We need a removable front cover for a tree grapple's housing, 40 a year. It keeps twigs and rain off the wiring and comes off to change a battery.

Seen from the front, x is measured from the middle and z from the jaw pivot:

- It lies on the edges of two ear plates, at x = ±108 to ±123, which have M8 threads at (±115.5, 223).
- A roof's drip edge hangs over it at z = 451.4.
- Spikes bolted to the ear plates reach up to z = 54.
- 55 mm behind the ear plates' edges stands the main plate. The gap between them is open at the bottom and should be closed against brush.
- A lamp guard with an M56 × 1.5 neck sits at (-74, 299). It has a 70 mm flange outside and a 66 mm round nut inside.

Branches brush along it, but other parts take the hard blows.

A flat sheet with one bend covers the front and closes the gap below. It is 3 mm S235, laser cut, since other parts take the hard blows.

The sheet is 246 mm wide, flush with the outsides of the ear plates, and runs from z = 57 to 451: just above the spikes and just under the drip edge. Two M8 bolts in 9 mm holes hold it, so it comes off quickly, and the ear plates back it over its whole height.

The bottom lip reaches 52 mm inward from the outer face and stops 6 mm short of the main plate. It is 206 mm wide, 5 mm clear of each ear plate, so the cover goes on without catching. Slots 3 mm wide beside the bend keep the sheet from tearing where the lip starts. The lamp guard's hole is 56.5 mm, which its flange and nut cover well.

CAD program (build123d, mm):

```python
"""Front cover, seen from the front: x is the brief's x and y is its z, from the jaw pivot. The outer face lies on z = 0 and the lip points inward, to -z."""

from build123d import *

PLATE = 15  # thickness of the ear plates
COVER = 3
CLEAR = {4: 4.5, 6: 6.6, 8: 9, 10: 11, 12: 13.5}  # clearance holes
EAR_X = 108
COVER_Z, COVER_SCREW_Z, COVER_LIP = (57, 451), 223, 52
PORT_AT = (-74, 299)
PORT_THREAD = 56
VENT = (70, 6)


def rounded(corners, plane=Plane.XY):
    """A polygon through (x, y) or (x, y, corner radius)."""
    with BuildSketch(plane) as sketch:
        Polygon(*[c[:2] for c in corners], align=None)
        for x, y, r in [c for c in corners if len(c) == 3]:
            fillet(sketch.vertices().sort_by_distance((x, y, 0))[0], r)
    return sketch.sketch


def both_sides(half):
    return [*half, *[(-c[0], *c[1:]) for c in reversed(half)]]


def bent_strip(points, thickness, radius):
    """Section of a bent sheet that lies to the left of the line through the points; radius is the inside one."""
    ways = [(Vector(b) - Vector(a)).normalized() for a, b in zip(points, points[1:])]
    lefts = [Vector(-w.Y, w.X) for w in ways]
    near, far = [points[0]], [tuple(Vector(points[0]) + lefts[0] * thickness)[:2]]
    for point, a, b in zip(points[1:], lefts, lefts[1:]):
        turns_left = a.cross(b).Z > 0
        near.append((*point, radius + thickness * turns_left))
        far.append((*tuple(Vector(point) + (a + b) * (thickness / (1 + a.dot(b))))[:2], radius + thickness * (not turns_left)))
    return [*near, points[-1], tuple(Vector(points[-1]) + lefts[-1] * thickness)[:2], *reversed(far)]


COVER_SCREWS = both_sides([(EAR_X + PLATE / 2, COVER_SCREW_Z)])
LIP_X, RELIEF = EAR_X - 2 - COVER, (COVER, 2 * COVER + 2)
holes = [(PORT_AT, PORT_THREAD + 0.5)]
vents = ()
windows = ()

with BuildPart() as sheet:
    with BuildSketch(Plane.XY.offset(-COVER)):
        with Locations((0, sum(COVER_Z) / 2)):
            RectangleRounded(2 * (EAR_X + PLATE), COVER_Z[1] - COVER_Z[0], 2)
        with Locations((0, COVER_Z[0])):
            Rectangle(2 * (LIP_X + RELIEF[0]), 2 * RELIEF[1], mode=Mode.SUBTRACT)
        for at, d in [*holes, *[(at, CLEAR[8]) for at in COVER_SCREWS]]:
            with Locations(at):
                Circle(d / 2, mode=Mode.SUBTRACT)
        for at in vents:
            with Locations(at):
                SlotOverall(*VENT, mode=Mode.SUBTRACT)
        for x, y in windows:
            with Locations((x[0], y[0])):
                RectangleRounded(x[1] - x[0], y[1] - y[0], 2 * COVER, align=Align.MIN, mode=Mode.SUBTRACT)
    extrude(amount=COVER)
    lip = bent_strip([(COVER_Z[0] + RELIEF[1] + 1, 0), (COVER_Z[0], 0), (COVER_Z[0], -COVER_LIP)], COVER, COVER)
    extrude(rounded(lip, Plane.YZ), amount=LIP_X, both=True)

result = sheet.part
```
